A small servo motor drives a robot's wrist by toothed belt. It hangs in a window of the forearm's side wall and has to be shifted to tension the belt. Positions are from the motor's axis, x along the belt.

- Motor: 60 mm square, 50 mm pilot standing out 3 mm, four M5 screws on a 70 mm circle. They are put in from the motor's side, with 6 mm of thread beyond its flange.
- The flange lies level with the wall's outer face.
- Wall: aluminium, window 67 mm along x and 76 across; M4 threads at x ±40, y ±16.
- The belt is 450 mm long on two equal pulleys. Its inner edge runs 18 mm outside the wall.
- Belt pull at peak: about 90 N, besides the tension.
- The tension is set from outside with the motor in place.
- 300 units a year.

The motor must slide while its flange stays in the window, so I bridge the window with a flat plate on the outside of the wall. It is 96 mm long, which puts 14.5 mm on the wall beyond each edge, and 66 across.

Four slots take the M4 screws. Each gives 3 mm of travel along the belt. With equal pulleys that changes the belt's path by 6 mm, and the motor stays clear of the window's edges.

The motor's screws come from behind, so the plate itself carries their M5 threads. At 6 mm of steel they use all the thread that the screws offer. Plate and M4 heads together stand 10 mm out, 8 short of the belt. Towards the driven pulley the belt's two strands run 17 to 20 mm off the axis, over the outer half of two of these heads. A straight key would foul the belt's teeth there, so those two screws are turned with a ball-ended 3 mm key, leaned in between the strands.

The 50.3 mm bore centres the motor's pilot. The corners are cut off. Outline, slots and bore come off the laser in one go; then the plate is tapped in a jig and zinc plated.

The part in CadQuery (millimetres):

```python
"""Bend motor plate."""

import cadquery as cq

CLEARANCE = {3: 3.4, 4: 4.5, 5: 5.5, 6: 6.6, 8: 9, 10: 11, 12: 13.5, 16: 17.5}


class Motor:
    """AC servo with brake and absolute encoder. Its flange face is z = 0 and its shaft points up."""

    def __init__(self, pilot, pcd, screw):
        self.pilot = pilot
        self.pcd = pcd
        self.screw = screw


MOTOR_45 = Motor(pilot=50, pcd=70, screw=5)

MOTOR_PLATE_T, SLOT = 6, 3
PLATE_5_OUTLINE = [(-48, -22), (-34, -33), (34, -33), (48, -22), (48, 22), (34, 33), (-34, 33), (-48, 22)]
MOTOR_PLATE_BORE = MOTOR_45.pilot + 0.3

result = (
    cq.Workplane("XY")
    .polyline(PLATE_5_OUTLINE)
    .close()
    .extrude(MOTOR_PLATE_T)
    .edges("|Z")
    .fillet(4)
    .faces(">Z")
    .workplane(origin=(0, 0, MOTOR_PLATE_T))
    .hole(MOTOR_PLATE_BORE)
)

# The slots let the motor slide to tension its belt.
result = (
    result.faces(">Z")
    .workplane(origin=(0, 0, MOTOR_PLATE_T))
    .rarray(80, 32, 2, 2)
    .slot2D(SLOT + CLEARANCE[4], CLEARANCE[4])
    .cutThruAll()
)

# The threads that the screws go into, at their major diameter.
result = (
    result.faces(">Z")
    .workplane(origin=(0, 0, MOTOR_PLATE_T))
    .polarArray(MOTOR_45.pcd / 2, 45, 360, 4)
    .hole(MOTOR_45.screw)
)
```
